- Carries a track sprocket, made of two toothed discs, on a gearmotor's shaft. Datum: the motor's mounting face, outward positive.
- Shaft: 4 mm, ends at 12.5 mm; the last 8 mm has a flat, 3.5 mm across. The motor's boss and its retaining ring reach 2.9 mm.
- Inner disc: 2 mm thick, from 16 to 18 mm; round hole 10.2 mm with two flats 8 mm apart.
- Outer disc: 2 mm thick, from 35 to 37 mm; round hole 7.2 mm with two flats 5.6 mm apart.
- Three pillars, 17 mm long and evenly spaced on a 27 mm circle, are screwed between the discs and hold the inner one in its place.
- The teeth of both discs must line up, and the outer disc must come off for service.
- Torque 0.93 N m when stalled; track pull 38 N at 26.5 mm.
- 6,000 a year.

Turned from 6061-T6 bar, 10 mm across, the hub is one long core from 3.5 mm off the motor's face to the outer disc.

Two pairs of flats are milled parallel, so the discs' teeth line up, provided that neither disc is put on half a turn out; if one is, its pillar holes don't meet the other's. They are 0.08 mm under the holes. The inner disc slides over the 7.92 mm pair. The outer one sits on a shoulder, keyed on a 7 mm spigot. The spigot is 1.8 mm long, shorter than the disc is thick, so an M4 screw in the end clamps the disc and not the spigot. A small relief groove lets the disc lie flat.

An M3 set screw presses on the shaft's flat. At stall the edge of its 2 mm flat tip takes about 930 / 1 = 930 N. The wall there is 3 mm, so the thread sees 930 / (π × 3 × 3) = 33 MPa. The thinnest place is beside the M4 thread at the spigot's flats, 0.76 mm.

The part in build123d (millimetres):

```python
"""Hub. z = 0 is its inboard end, 3.5 mm outward of the motor's face.

TRACK_Y, DISC_Y and HUB_Y count from the robot's middle, 69 mm inboard of that face.
"""

from math import radians, tan
from build123d import *

SHEET = 2
TRACK_Y = 95.5
PILLAR_L = 17
DISC_Y = (TRACK_Y - PILLAR_L / 2 - SHEET, TRACK_Y + PILLAR_L / 2)  # inboard faces of the inner and the outer disc
FLAT_PLAY = 0.08
HUB_D, HUB_Y = 10, 72.5
HUB_L = DISC_Y[1] - HUB_Y
HUB_AF, HUB_FLAT_Z = 8, DISC_Y[0] - HUB_Y - 0.5  # flats that drive the inner disc and set its teeth in line with the outer one's
SPIGOT_D, SPIGOT_AF, SPIGOT_L = 7, 5.6, 1.8
RELIEF_W, RELIEF_DEPTH = 0.5, 0.15  # lets the outer disc lie flat on the shoulder
HUB_LEAD_IN = 0.3
HUB_BORE_L, HUB_PILOT_D, HUB_PILOT_L = 10.5, 3.8, 11.5
SET_SCREW_D = 3
SET_SCREW_Z = 4.5
HUB_SCREW_D = 4
HUB_THREAD_L, HUB_TAP_DRILL, HUB_DRILL_L = 9, 3.3, 11.5
DRILL_POINT = tan(radians(31))
SHAFT_D = 4


def turned(profile):
    """A solid of revolution about z from points (radius, z)."""
    with BuildPart() as part:
        with BuildSketch(Plane.XZ):
            Polygon(*profile, align=None)
        revolve(axis=Axis.Z)
    return part.part


c, top, neck = HUB_LEAD_IN, HUB_L + SPIGOT_L, SPIGOT_D / 2 - RELIEF_DEPTH
with BuildPart() as hub:
    add(turned([  # the bore takes the gearmotor's 4 mm shaft
        (0, HUB_PILOT_L + HUB_PILOT_D / 2 * DRILL_POINT), (HUB_PILOT_D / 2, HUB_PILOT_L), (HUB_PILOT_D / 2, HUB_BORE_L),
        (SHAFT_D / 2, HUB_BORE_L), (SHAFT_D / 2, c), (SHAFT_D / 2 + c, 0), (HUB_D / 2 - c, 0), (HUB_D / 2, c),
        (HUB_D / 2, HUB_L - c), (HUB_D / 2 - c, HUB_L), (neck, HUB_L), (neck, HUB_L + RELIEF_W), (SPIGOT_D / 2, HUB_L + RELIEF_W),
        (SPIGOT_D / 2, top - c), (SPIGOT_D / 2 - c, top),
        (HUB_SCREW_D / 2, top), (HUB_SCREW_D / 2, top - HUB_THREAD_L), (HUB_TAP_DRILL / 2, top - HUB_THREAD_L), (HUB_TAP_DRILL / 2, top - HUB_DRILL_L),
        (0, top - HUB_DRILL_L - HUB_TAP_DRILL / 2 * DRILL_POINT)]))
    body, spigot = (HUB_AF - FLAT_PLAY) / 2, (SPIGOT_AF - FLAT_PLAY) / 2
    with BuildSketch(Plane.XZ):  # two flats for each disc, with their lead-ins
        Polygon((body, HUB_FLAT_Z), (HUB_D, HUB_FLAT_Z), (HUB_D, top), (spigot - c, top), (spigot, top - c), (spigot, HUB_L), (body - c, HUB_L), (body, HUB_L - c), align=None)
        mirror(about=Plane.YZ)
    extrude(amount=HUB_D, both=True, mode=Mode.SUBTRACT)
    with BuildSketch(Plane.YZ):  # tapped for the set screw
        with Locations((0, SET_SCREW_Z)):
            Circle(SET_SCREW_D / 2)
    extrude(amount=HUB_D, mode=Mode.SUBTRACT)

result = hub.part
```
